Four antennas stand together on the rounded rear corner of a rover's shell, and need a level, weatherproof seat there; 20 are needed a year. With the deck's level as zero, the shell under the seat falls away outward by 12 to 17 mm over 80 mm in a double curve, and has three screw holes for 4.2 mm tapping screws at (-32, 0), (32, 0) and (0, 32) mm from the seat's centre, with x to the rear and y inward, and holes for the antennas' leads at (±17, ±17). Each antenna has an M16 x 1 stud 11 mm long with a nut 19 across flats and 4 high, and is up to 32 mm wide at its foot; once the seat is on, only its top can be reached.

The underside has to follow a double curve while the top stays level, and only 20 are needed a year. Printing in nylon powder makes that shape without a tool. PA12 takes up little water, and the block beds on the shell in sealant.

It is an 80 mm square with its corners cut off by 14 mm, and its top stands 13 mm above the deck. That leaves room for the 11 mm studs above the shell. Under a 4 mm roof, four hexagonal pockets, 19.4 across flats, keep the nuts from turning, so each antenna can be tightened from above. The pockets are open below, where the nuts go in: without its antenna, a loose nut drops onto the shell, up to 8 mm below the reach of the stud. So each nut is glued in before the seat goes on. An antenna's greased stud draws it against the roof and keeps its thread clean, while epoxy sets round its flats. The epoxy only has to hold the nut up, as the roof takes the stud's pull and the pocket its torque. The stud holes are 16.4 mm.

At a 34 mm pitch the antennas' feet clear each other, and more than 11 mm of nylon stays between the pockets. The three screw heads sink into 9 mm counterbores, 7 mm deep.

The part in build123d (millimetres):

```python
"""Antenna base, in the rover's coordinates: x to the rear, y to the right and z up from the ground.

The deck's level is z = 553. The seat's centre is at (424, -363), on the left side, so y points inward there."""

import functools
from build123d import *

DECK = 553
SHELL_FOOT = 403
SHELL_ROWS = [
    (0.45, (-420, 0, DECK), (-512, 0, 495), (-532, 0, 422), (-576, 0, 418), (-594, 0, 382), (-540, 0, 372), (-475, 0, 372), (-430, 0, SHELL_FOOT)),
    (0.35, (-418, 200, DECK), (-506, 210, 496), (-528, 200, 424), (-574, 232, 424), (-596, 260, 394), (-545, 262, 378), (-485, 262, 376), (-430, 260, SHELL_FOOT)),
    (0.22, (-402, 304, DECK), (-466, 324, 506), (-478, 330, 486), (-496, 342, 482), (-516, 362, 462), (-508, 366, 428), (-492, 364, 396), (-440, 350, SHELL_FOOT)),
    (0.30, (-365, 322, DECK), (-374, 352, 542), (-378, 370, 535), (-382, 386, 528), (-386, 402, 519), (-378, 426, 460), (-390, 411, 430), (-410, 392, SHELL_FOOT)),
    (0.10, (-280, 322, DECK), (-280, 352, 544), (-280, 370, 538), (-280, 388, 533), (-280, 408, 526), (-280, 432, 458), (-280, 416, 430), (-280, 398, SHELL_FOOT)),
    (0.10, (300, 322, DECK), (300, 352, 544), (300, 370, 538), (300, 388, 533), (300, 408, 526), (300, 432, 458), (300, 416, 430), (300, 398, SHELL_FOOT)),
    (0.35, (430, 322, DECK), (436, 352, 549), (440, 372, 546), (444, 392, 543), (450, 414, 540), (422, 424, 484), (418, 411, 444), (408, 396, SHELL_FOOT)),
    (0.25, (464, 290, DECK), (478, 318, 556), (488, 338, 558), (502, 360, 556), (528, 402, 541), (512, 374, 492), (468, 386, 455), (434, 378, SHELL_FOOT)),
    (0.20, (490, 214, DECK), (560, 182, 616), (580, 202, 650), (602, 206, 650), (644, 206, 637), (608, 182, 592), (560, 182, 522), (456, 200, SHELL_FOOT)),
    (0.30, (490, 0, DECK), (560, 0, 616), (580, 0, 650), (602, 0, 650), (644, 0, 637), (608, 0, 592), (560, 0, 522), (456, 0, SHELL_FOOT)),
]
SHELL_BLENDS = (16, 16, 12, 12, 14, 16, 22, 12)  # how far the rounding of each crease reaches
HANDLE_EDGE, HANDLE_EDGE_BLEND = 5, 26  # this crease is acute along the handle, and its rounding reaches further
HANDLE_OPENING = (1, 6)  # the creases behind which the tail is open
BASE_AT, BASE_SIZE, BASE_CORNER, BASE_TOP, BASE_ROOF = (424, -363), 80, 14, 566, 4
BASE_SCREWS = [(-32, 0), (32, 0), (0, 32)]
BASE_SEAT = 559
ROD_PLACES, STUB_PLACES = [(-17, 17), (17, -17)], [(-17, -17), (17, 17)]
SOCKET = 16
SOCKET_FLATS, NUT_PLAY = 19, 0.4  # hexagonal pockets hold their nuts; the rods are tightened by their flats and the stubs by their square tops


def pierce(points, d, plane=Plane.XY, depth=30):
    """Round holes through the piece that is being built, to both sides of the plane."""
    with BuildPart(mode=Mode.PRIVATE) as holes:
        with Locations(*[plane.location * Pos(x, y) for x, y in points]):
            Cylinder(d / 2, 2 * depth)
    return holes.part


@functools.cache
def skin(wall=0):
    """The shell's body, or with a wall the room in it: facets between SHELL_ROWS, with a blend along every crease."""
    rows = [(row[0], *(Vector(x, side * y, z) for x, y, z in row[1:])) for side, half in ((1, SHELL_ROWS), (-1, SHELL_ROWS[-2:0:-1])) for row in half]
    count, last, tail = len(rows), len(SHELL_BLENDS) + 1, len(SHELL_ROWS) - 1
    at = {(i, j): row[j] for i, row in enumerate(rows) for j in range(1, last)}
    for i, row in enumerate(rows):  # the flat deck and the flat underside
        at[i, 0], at[i, last] = (Vector(0.8 * p.X, 0.8 * p.Y, p.Z) for p in (row[1], row[-1]))
    facets = [[(i, j), ((i + 1) % count, j), ((i + 1) % count, j + 1), (i, j + 1)] for i in range(count) for j in range(last) if not (i in (tail - 1, tail) and j in HANDLE_OPENING)]
    front, back = ([(tail + step, j + down) for down in (0, 1) for step in (-1, 0, 1)[::1 - 2 * down]][::way] for j, way in zip(HANDLE_OPENING, (1, -1)))
    facets += [[front[k - 1], front[k], back[k], back[k - 1]] for k in range(6)]  # the walls of the handle's opening

    def share(a, b):
        """How much of the way from corner a to corner b is blended."""
        if a[1] == b[1]:
            return rows[a[0]][0]
        if a[1] == HANDLE_EDGE and abs(a[0] - tail) <= 2:
            return HANDLE_EDGE_BLEND / (at[b] - at[a]).length
        return min(SHELL_BLENDS[min(max(a[1], 1), last - 1) - 1] / (at[b] - at[a]).length, 0.42)

    def inward(a, b):
        """Where the crease's blend moves for each millimetre of wall."""
        one, two = after[a, b][1], before[a, b][1]
        return (one + two) * (0.25 - 1 / (one + two).length - 0.5 / (1 + one.dot(two)))

    def creased(*corners):
        return all(0 < j < last for _, j in corners)

    # What is left flat of each facet: its corners, with their normals
    after, before, turn = {}, {}, {}
    for facet in facets:
        for k in range(4):
            a, b, c, d = facet[k:] + facet[:k]
            u, v, warp = share(a, b), share(a, d), at[a] - at[b] + at[c] - at[d]
            normal = (at[b] - at[a] + warp * v).cross(at[d] - at[a] + warp * u).normalized()
            after[a, b] = before[a, d] = (at[a] + (at[b] - at[a]) * u + (at[d] - at[a]) * v + warp * u * v - normal * wall, normal)
            turn[a, b] = d
    ridge = {(a, b): at[a] + (at[b] - at[a]) * share(a, b) + inward(a, b) * wall for a, b in after if creased(a)}
    nets = [[[after[a, b][0], after[b, c][0]], [after[d, a][0], after[c, d][0]]] for a, b, c, d in facets if creased(a, c)]
    # The blends along the creases
    nets += [[[after[a, b][0], ridge[a, b], before[a, b][0]], [before[b, a][0], ridge[b, a], after[b, a][0]]] for a, b in ridge if a < b and creased(b)]
    # The corners where four blends meet, or five at the handle
    for a, b in dict(list(ridge)).items():
        fan = [b]
        while turn[a, fan[-1]] != b:
            fan.append(turn[a, fan[-1]])
        e, p = [ridge[a, n] for n in fan], [after[a, n][0] for n in fan]
        sunk = sum((after[a, n][1] - inward(a, n) * 2 for n in fan), Vector()) / len(fan)
        v = at[a] - (sunk.normalized() * (4 if len(fan) == 4 else 4.5) - sunk) * wall
        if len(fan) == 4:
            nets.append([[p[0], e[1], p[1]], [e[0], v, e[2]], [p[3], e[3], p[2]]])
        else:
            hub = [(p[k] + e[k] + e[k - 4] + v) / 4 for k in range(5)]
            nets += [[[p[k], (p[k] + e[k - 4]) / 2, (p[k] + e[k - 4] * 2 + p[k - 4]) / 4],
                      [(p[k] + e[k]) / 2, hub[k], (hub[k] + hub[k - 4]) / 2],
                      [(p[k] + e[k] * 2 + p[k - 1]) / 4, (hub[k] + hub[k - 1]) / 2, sum(hub, Vector()) / 5]] for k in range(5)]
    faces = [Face.make_bezier_surface(net) for net in nets]
    for j, flat in ((1, 0), (last - 1, last)):
        rim = []
        for i in range(count):
            a, b, middle = (i, j), ((i + 1) % count, j), (i, flat)
            ends = (before[a, b], after[b, a]) if flat == 0 else (after[a, b], before[b, a])
            rim += [Edge.make_bezier(after[a, middle][0], ridge[a, middle], before[a, middle][0]), Edge.make_line(ends[0][0], ends[1][0])]
        faces.append(Face(Wire(rim)))
    return Solid(Shell(faces))


BASE_HOLE = 4.6
ANTENNA_PLACES = ROD_PLACES + STUB_PLACES

top = Plane((*BASE_AT, BASE_TOP))
with BuildPart() as base:
    with BuildSketch(top) as outline:
        Rectangle(BASE_SIZE, BASE_SIZE)
        chamfer(outline.vertices(), BASE_CORNER)
        fillet(outline.vertices(), 8)
    extrude(amount=-42)
    fillet(base.edges().group_by(Axis.Z)[-1], 2)
    with BuildSketch(top.offset(-BASE_ROOF)):
        with Locations(*ANTENNA_PLACES):
            RegularPolygon((SOCKET_FLATS + NUT_PLAY) / 2, 6, major_radius=False)
    extrude(amount=-40, mode=Mode.SUBTRACT)  # open below; the nuts are glued in, against the roof, before the base goes on
    add(pierce(ANTENNA_PLACES, SOCKET + 0.4, top), mode=Mode.SUBTRACT)
    add([pierce(BASE_SCREWS, 9, top, BASE_TOP - BASE_SEAT), pierce(BASE_SCREWS, BASE_HOLE, top, 50)], mode=Mode.SUBTRACT)
    add(Pos(0, 0, 0.15) * skin(), mode=Mode.SUBTRACT)  # it beds on the shoulder, in sealant

result = base.part
```
